Safety-fence panels for a robot cell have two of these, left and right, with three cross rails between them. Heights are from the floor.

- Panel from 120 to 2,030 mm high.
- Rails: 20 mm square tube, welded on at 130, 1,075 and 2,020 mm.
- Fence posts: M5 threads at 400 and 1,750 mm, facing the panel's edge. The screws must go in from inside the panel and be removable.
- A 4 mm plastic pane is fixed to one face with 4.8 mm blind rivets, at most 450 mm apart.
- A 600 N push at the panel's middle must leave no bend; each side takes half.
- One part should serve both sides.
- 1,320 a year.

The two screws are 1,350 mm apart, and the push arrives halfway through the middle rail: 300 × 1,350 / 4 = 101 N m. A 20 mm square tube with 1.5 mm wall matches the rails. At its middle rivet hole it sees about 210 MPa, so S355 is chosen for its margin.

A screw through both walls would crush the tube. Instead, at 400 and 1,750 mm, the inner wall has a 9.5 mm hole that lets the head pass, and the outer wall a 5.5 mm hole on which it bears.

Five 4.9 mm rivet holes run from 175 to 1,975 mm in steps of 450. Every hole pattern is symmetrical about 1,075 mm, so turning the piece end for end makes a left side into a right one. At 1,320 a year, that saves a second part and any mix-ups.

The tube is sawn to 1,910 mm and drilled in a jig.

The part in CadQuery (millimetres):

```python
"""Panel upright."""

import math
import cadquery as cq

CLEAR = {3: 3.4, 4: 4.5, 5: 5.5, 6: 6.6, 8: 9, 10: 11, 12: 13.5, 16: 17.5, 20: 22}
HEAD = {3: (5.5, 2.5), 4: (7, 3), 5: (8.5, 4), 6: (10, 5), 8: (13, 6), 10: (16, 8), 12: (18, 10), 16: (24, 14)}  # ISO 4762 head and key
RAIL = 20
RAIL_WALL = 1.5
PANEL_Z = (120, 2030)
RIVET = 4.8
RIVET_PITCH = 450
POST_HOLES = (400, 1150, 1750)


def hollow_bar(w, h, wall, r, z0, z1):
    """A length of rectangular tube along z."""
    plane = cq.Workplane("XY", origin=(0, 0, z0))
    outside = plane.rect(w, h).extrude(z1 - z0).edges("|Z").fillet(r)
    inside = plane.rect(w - 2 * wall, h - 2 * wall).extrude(z1 - z0).edges("|Z").fillet(r - wall)
    return outside.cut(inside)


def through_tube(side, m, heights):
    """A screw's head passes the +x wall of a square tube, and bears on the -x wall."""
    points = cq.Workplane("YZ").pushPoints([(0, z) for z in heights])
    head = points.circle((HEAD[m][0] + 1) / 2).extrude(side / 2)
    shank = points.circle(CLEAR[m] / 2).extrude(-side / 2)
    return head, shank


def rivet_row(start, end):
    count = math.ceil((end - start) / RIVET_PITCH)
    return [start + (end - start) * k / count for k in range(count + 1)]


UPRIGHT_RIVETS = rivet_row(PANEL_Z[0] + 55, PANEL_Z[1] - 55)


def make_panel_upright():
    head, shank = through_tube(RAIL, 5, POST_HOLES[::2])
    rivets = (
        cq.Workplane("XZ")
        .pushPoints([(0, z) for z in UPRIGHT_RIVETS])
        .circle((RIVET + 0.1) / 2)
        .extrude(-RAIL / 2)
    )
    upright = hollow_bar(RAIL, RAIL, RAIL_WALL, 2 * RAIL_WALL, *PANEL_Z)
    return upright.cut(head).cut(shank).cut(rivets)


result = make_panel_upright()
```
